- Tells an inductive sensor that a power clamp is shut. It rides on the head of the piston rod, 63 mm up and down.
- Positions in mm from the toggle's cross pin: x rearward, y across, z up.
- Carried on a flat at y 2.7 with M3 threads at x 0, z −15.5 and −23.
- Below, the rod head has a boss out to x 7.5 and y 7.5, from z −36.5 to −51.5.
- A housing wall stands at y 7.8. A 19 mm roller turns about the cross pin beyond y 5.1.
- Sensor: range 2 mm, face at x 21.7, centred on y 5.15. With the clamp shut its middle is at z −52.5. It must switch 0.5 mm before the stop, as the rod rises.
- With the clamp open, everything below z −52.3 dips into a pocket from x 10.8 to 21.9, floor at z −59.5.
- No load but its own inertia. Yearly need: 800.

The sensor needs a steel edge in the right place and almost no strength, so a flat laser-cut plate of S235 does it, zinc plated. At 4.76 mm thick it spans y 2.7 to 7.46, centred on the sensor within 0.1 mm.

Only 0.34 mm remains to the housing wall, so both screw holes are countersunk and the heads lie flush. The top edge stops at z −11, which clears the roller by 1.5 mm.

From the screws the plate steps rearward round the boss, 0.5 mm clear of it, and runs down as an 8 mm leg. It ends in a nose that reaches x 20.7, for a sensing gap of 1 mm, half the sensor's range. The nose's upper edge is at z −52. It passes the sensor's middle 0.5 mm before the stop.

The nose ends at z −58.5, which leaves 1 mm to the pocket's floor when the clamp is open.

CAD program (CadQuery, mm):

```python
"""Trip cam, drawn flat: x is the brief's x and y its z, both from the cross pin; z runs inward from the countersunk face, which lies at the brief's y 7.46."""

import cadquery as cq

ROD_HEAD_W = 15
ROD_HEAD_L = 51.5
CAM_T, CAM_SCREWS, CAM_SINK, CAM_LEG, CAM_X, CAM_DROP, CAM_FACE = 4.76, (-15.5, -23), 6.8, 12, 20.7, 58.5, 6.5


def outline(*corners):
    """A polygon; a third number rounds that corner."""
    plate = cq.Workplane("XY").polyline([corner[:2] for corner in corners]).close().extrude(CAM_T)
    for x, y, radius in (corner for corner in corners if len(corner) == 3):
        plate = plate.edges("|Z").edges(cq.selectors.NearestToPointSelector((x, y, CAM_T / 2))).fillet(radius)
    return plate


def cam_outline():
    """From the cross pin. The upper edge of its nose passes the middle of the sensor 0.5 mm before the stop."""
    top, foot, heel, back, nose = CAM_SCREWS[0] + 4.5, CAM_SCREWS[1] - 4.5, ROD_HEAD_W / 2 + 0.5, 16, CAM_FACE - CAM_DROP
    return outline((-4.5, top, 2), (-4.5, foot, 2), (2, foot, 2), (heel, foot - 6, 4), (heel, 5 - ROD_HEAD_L, 4), (CAM_LEG, 1 - ROD_HEAD_L, 2), (CAM_LEG, -CAM_DROP, 1),
                   (CAM_X, -CAM_DROP, 1), (CAM_X, nose, 0.3), (back, nose, 1), (back, foot - 4, 4), (5.5, CAM_SCREWS[1] + 2, 3), (4.5, top, 2))


# The countersunk face looks along -z, so its local y is reversed.
countersunk_face = cq.Plane(origin=(0, 0, 0), xDir=(1, 0, 0), normal=(0, 0, -1))

result = (
    cam_outline()
    .copyWorkplane(cq.Workplane(countersunk_face))
    .pushPoints([(0, -y) for y in CAM_SCREWS])
    .cskHole(3.4, CAM_SINK, 90)
)
```
